This link joins the pan and tilt joints of a monitor arm's head. Datum: the pan axis and the flat that the link turns on.

- **Pan:** it rests on a 30 mm plastic flange, 2.5 mm thick, on top of the part below. From below comes a pivot nut whose hexagon, 8.5 mm across flats, stands 4.5 mm above the flat and must turn with the link. An M6 bolt from above pulls on it with 1.8 kN, through a 14 mm washer and disc springs 2.2 mm high.
- **Tilt:** a 16 mm steel axle lies 45 mm ahead and 2.5 mm up, fixed in a yoke with cheeks at least 22.6 mm apart. The joint must hold 10.6 N m by friction, adjustable, and keep holding as it wears.
- **Stops:** pan ends at 93° each way against the sides of the part below, which is 30 mm wide. Tilt ends at 90° up and 15° down against ribs in the yoke. Their faces stand 9.5 mm ahead of the axle's axis, from 14 mm above and below it.

The screen weighs 12 kg, 90 mm ahead of the axle. 60,000 a year.

The tilt friction comes from the link itself: a collar 22 mm wide round the axle, slit toward the pan joint. An M6 screw from below draws the slit shut through disc springs, which follow wear. I estimate 16 N m, to be tested.

I die-cast it in A380, on its side, with the slit and bore cored. The bore is then reamed to 16 mm.

Above the slit, a neck 9 mm thick carries the screen. At the screw's tapped hole the weight alone gives 118 x 107.5 / (16 x 9² / 6) = 59 MPa. The clamping adds to that, so the neck runs into the collar with a 7 mm radius. The jaw below the slit is 8.1 mm thick.

A cored hexagon, 8.65 mm across flats, keys the pivot nut. The bolt's springs sit in a 14.4 mm pocket on top. The flat top of the neck and a sloped heel meet the yoke's ribs, and the jaw's end meets the part below to stop the pan.

The part in FreeCAD (millimetres):

```python
"""Pan link. The origin lies on the tilt axis, x ahead and z up: the pan axis is at x = -45, the flat at z = -2.5."""

from math import cos, pi, radians, sin, sqrt, tan

import FreeCAD as App
import Part
from FreeCAD import Vector

DRAFT = 1.5
CHEEK = 15
THRUST_D = 14
THRUST_T = 1
PAN_HEX = 8.5
PAN_KEY = 4.5
PAN_SPRING, PAN_SPRINGS, PAN_SQUEEZE = (12.5, 6.2, 0.7, 1), 3, 0.2  # DIN 2093 A, nested: 1.8 kN; one pack loads the pan, one the tilt's collar
TILT_X, PAN_SEAT, PAN_TOP, BARREL_R, BARREL_HALF, SLIT, PINCH_X, PINCH_UNDER, SPOT = 45, -2.5, 9.5, 15, 11, (0.5, -2.5), -17.5, -11, 0.4
BARREL_BLEND = 7
PINCH_SPOT = 13.4
TILT_DOWN = 15
AXLE_D = 16
YOKE_R = 16.5

ORIGIN = Vector(0, 0, 0)
X_AXIS = Vector(1, 0, 0)
Y_AXIS = Vector(0, 1, 0)
Z_AXIS = Vector(0, 0, 1)


def lean(length, angle=DRAFT):
    return length * tan(radians(angle))


def turn(x, y, angle):
    return x * cos(radians(angle)) - y * sin(radians(angle)), x * sin(radians(angle)) + y * cos(radians(angle))


def outline(*corners):
    """A closed outline through corners (x, y) or (x, y, radius)."""
    points = [Vector(c[0], c[1], 0) for c in corners]
    bends = []
    for i, corner in enumerate(corners):
        point = points[i]
        if len(corner) == 2:
            bends.append([point])
            continue
        radius = corner[2]
        a = (points[i - 1] - point).normalize()
        b = (points[(i + 1) % len(points)] - point).normalize()
        half = a.getAngle(b) / 2
        middle = point + (a + b).normalize() * (radius / sin(half) - radius)
        bends.append([point + a * (radius / tan(half)), middle, point + b * (radius / tan(half))])
    edges = []
    for i, bend in enumerate(bends):
        edges.append(Part.LineSegment(bends[i - 1][-1], bend[0]).toShape())
        if len(bend) == 3:
            edges.append(Part.Arc(*bend).toShape())
    return Part.Wire(edges)


def teardrop(x0, r0, x1, r1):
    """Two circles on the x axis and the tangents between them."""
    s = (r0 - r1) / (x1 - x0)
    c = (1 - s * s) ** 0.5
    back, front = (x0 + r0 * s, r0 * c), (x1 + r1 * s, r1 * c)
    back_left, back_right = Vector(back[0], back[1], 0), Vector(back[0], -back[1], 0)
    front_left, front_right = Vector(front[0], front[1], 0), Vector(front[0], -front[1], 0)
    return Part.Face(Part.Wire([
        Part.Arc(back_left, Vector(x0 - r0, 0, 0), back_right).toShape(),
        Part.LineSegment(back_right, front_right).toShape(),
        Part.Arc(front_right, Vector(x1 + r1, 0, 0), front_left).toShape(),
        Part.LineSegment(front_left, back_left).toShape(),
    ]))


def leave_barrel(inside, outside):
    """The point where the line from inside to outside crosses the barrel's circle."""
    d = outside - inside
    b = inside.dot(d)
    t = (-b + sqrt(b * b - d.dot(d) * (inside.dot(inside) - BARREL_R ** 2))) / d.dot(d)
    return inside + d * t


def crowned(parting, half, draft=DRAFT):
    """A side view, extruded each way from the parting at y = 0 with draft."""
    end = parting.makeOffset2D(-lean(half, draft), join=2).Wires[0].translated(Vector(0, 0, half))
    side = Part.makeLoft([parting, end], True, True)
    return side.fuse(side.mirror(ORIGIN, Z_AXIS)).removeSplitter().rotated(ORIGIN, X_AXIS, 90)


def turned(*corners):
    """An outline (radius, z), revolved about z."""
    return Part.Face(outline(*corners)).revolve(ORIGIN, Y_AXIS, 360).rotated(ORIGIN, X_AXIS, 90)


def plug(d, start, end, x=0):
    """A cylinder along z from start to end."""
    return Part.makeCylinder(d / 2, abs(end - start), Vector(x, 0, min(start, end)))


def across(tool):
    """Lays a feature's axis along +y."""
    return tool.rotated(ORIGIN, X_AXIS, -90)


def hexagon(flats, start, end, taper=0):
    def section(width, z):
        r = width / 2 / cos(radians(30))
        return Part.makePolygon([Vector(r * cos(i * pi / 3), r * sin(i * pi / 3), z) for i in (0, 1, 2, 3, 4, 5, 0)])

    return Part.makeLoft([section(flats, start), section(flats - 2 * lean(abs(end - start), taper), end)], True, True)


PACK_H = PAN_SPRING[3] + (PAN_SPRINGS - 1) * PAN_SPRING[2] - PAN_SQUEEZE
SPRING_FLOOR = PAN_TOP - SPOT - PACK_H - THRUST_T
PAN_JAW = CHEEK + 0.4 - TILT_X  # the jaw's end meets the sides of the part below at both ends of the pan


def side_view():
    heel, back, seat = [Vector(*turn(PAN_TOP, z, -TILT_DOWN), 0) for z in (-YOKE_R, -9)], -TILT_X - CHEEK - 2, PAN_SEAT - 0.7
    jaw, root, toe = Vector(PAN_JAW, PINCH_UNDER, 0), Vector(-10, PINCH_UNDER, 0), Vector(-4, -15.5, 0)
    under, front = leave_barrel(root, jaw), leave_barrel(root, toe)
    heel_top = leave_barrel(heel[1], heel[0])

    # the screen hangs on this neck
    reach = BARREL_R + BARREL_BLEND
    neck = Vector(-sqrt(reach ** 2 - (PAN_TOP + BARREL_BLEND) ** 2), PAN_TOP + BARREL_BLEND, 0)
    neck_top = neck * (BARREL_R / reach)
    neck_foot = Vector(neck.x, PAN_TOP, 0)
    neck_middle = neck + (neck_top + neck_foot - neck * 2).normalize() * BARREL_BLEND

    edges = Part.makePolygon([
        neck_foot,
        Vector(back, PAN_TOP, 0),
        Vector(back, seat, 0),
        Vector(PAN_JAW, seat, 0),
        jaw,
        under,
    ]).Edges
    edges.append(Part.Arc(under, (under + front).normalize() * BARREL_R, front).toShape())
    edges += Part.makePolygon([front, toe, heel[0], heel_top]).Edges
    edges.append(Part.Arc(heel_top, Vector(BARREL_R, 0, 0), neck_top).toShape())
    edges.append(Part.Arc(neck_top, neck_middle, neck_foot).toShape())
    return Part.Wire(edges)


def pan_link_casting():
    slit = outline((PAN_JAW - 1, -7), (PAN_JAW + 4.5, SLIT[1]), (0, SLIT[1]), (0, SLIT[0]), (PAN_JAW + 3, SLIT[0]), (PAN_JAW - 2.5, -5))
    plan = (
        teardrop(-TILT_X, CHEEK, -24, BARREL_HALF)
        .translated(Vector(0, 0, -25))
        .extrude(Vector(0, 0, 50))
        .fuse(Part.makeBox(50, 2 * BARREL_HALF, 50, Vector(-30, -BARREL_HALF, -25)))
        .removeSplitter()
    )
    axle_core = turned((0, -20), (AXLE_D / 2 - 0.1, -20), (AXLE_D / 2 - 0.7, 0), (AXLE_D / 2 - 0.1, 20), (0, 20))
    spring_core = turned((7.6, PAN_SEAT - 1), (12.2, PAN_SEAT - 1), (11.8, PAN_TOP - 4.5, 1.5), (8, SPRING_FLOOR - 3, 1))
    key = hexagon(PAN_HEX + 0.15, PAN_SEAT + PAN_KEY + 0.8, PAN_SEAT - 1, -DRAFT)
    length = PAN_TOP - 2 - (PAN_SEAT - 1)
    screw_core = Part.makeCone(5.8 / 2, 5.8 / 2 - lean(length, 2.5), length, Vector(0, 0, PAN_SEAT - 1))
    return (
        crowned(side_view(), CHEEK + 1)
        .cut(crowned(slit, CHEEK + 1, -DRAFT))
        .cut(across(axle_core))
        .common(plan)
        .cut(spring_core.translated(Vector(-TILT_X, 0, 0)))
        .cut(key.translated(Vector(-TILT_X, 0, 0)))
        .cut(screw_core.translated(Vector(-TILT_X, 0, 0)))
        .removeSplitter()
    )


result = (
    pan_link_casting()
    .cut(across(plug(AXLE_D, -CHEEK, CHEEK)))
    .cut(plug(2 * CHEEK + 0.4, PAN_SEAT, PAN_SEAT - 2, -TILT_X))
    .cut(plug(THRUST_D + 0.4, SPRING_FLOOR, PAN_TOP, -TILT_X))  # for the disc springs
    .cut(plug(6.2, PAN_SEAT, PAN_TOP, -TILT_X))
    .cut(plug(PINCH_SPOT, PINCH_UNDER + SPOT, -20, PINCH_X))
    .cut(plug(6.6, PINCH_UNDER, -1, PINCH_X))
    .cut(plug(6, -1, PAN_TOP, PINCH_X))
    .removeSplitter()
)
Part.show(result)
```
